A desktop plotter weighing 4.9 kg stands on four of these, one in each corner of an upside-down steel tray. The tray's walls are 2 mm thick and meet at right angles. Their lower edges must be held 2 mm above the table. Measured from the outside of the corner, the inner faces of both walls lie at 2 mm. Inside the tray a screw end comes down to 3 mm above the table, beginning as little as 12.5 mm behind the front wall's outer face, so nothing taller than that may go under it.

A moving bridge pushes the machine sideways with about 3.4 N, many times a minute, and it must not creep on a smooth desk. The same part should fit all four corners. We need 6,000 a year.

Each foot carries about 12 N. Four of them hold 48 N on the desk, so a friction coefficient of 0.1 already resists the 3.4 N push, and rubber gives several times that. I mould it in NBR.

The sole is 13 x 32 mm and 2 mm thick, which sets the wall's height. It starts 0.7 mm inside the wall's outer face, so it doesn't show past the edge, and it is low enough to pass under the screw's end.

A sole alone would hang on a 2 mm wall edge. A rib 4 mm thick and 7 mm high therefore stands on it and is bonded to the inside of the wall. The rib is 29.4 mm long and ends 1.3 mm short of the sole at both ends, so either end meets the neighbouring wall and one foot fits every corner.

Everything rises from the sole, so a two-plate mould parts there. The rib's top edges are rounded by 0.5 mm to enter easily.

CAD program (CadQuery, mm):

```python
"""Foot. A sole under the corner of two walls, with a rib that is bonded inside them.

Origin: on the table, in the middle of the sole's outer long edge, 0.7 inside the wall's outer face. x runs into the tray, z up.
"""

import cadquery as cq

SHEET = 2
FOOT_THICK = 2
FOOT_LENGTH, FOOT_WIDTH, FOOT_INSET = 32, 13, 0.7
FOOT_RIB, FOOT_RIB_HEIGHT = 4, 7

inside = SHEET - FOOT_INSET
sole = (
    cq.Workplane("XY")
    .box(FOOT_WIDTH, FOOT_LENGTH, FOOT_THICK, centered=(False, True, False))
    .edges("|Z")
    .fillet(1.5)
)
rib = (
    cq.Workplane("XY", origin=(inside, 0, FOOT_THICK))
    .box(FOOT_RIB, FOOT_LENGTH - 2 * inside, FOOT_RIB_HEIGHT, centered=(False, True, False))
    .edges("|Z")
    .fillet(0.8)
    .faces(">Z")
    .edges()
    .fillet(0.5)
)

result = sole.union(rib)
```
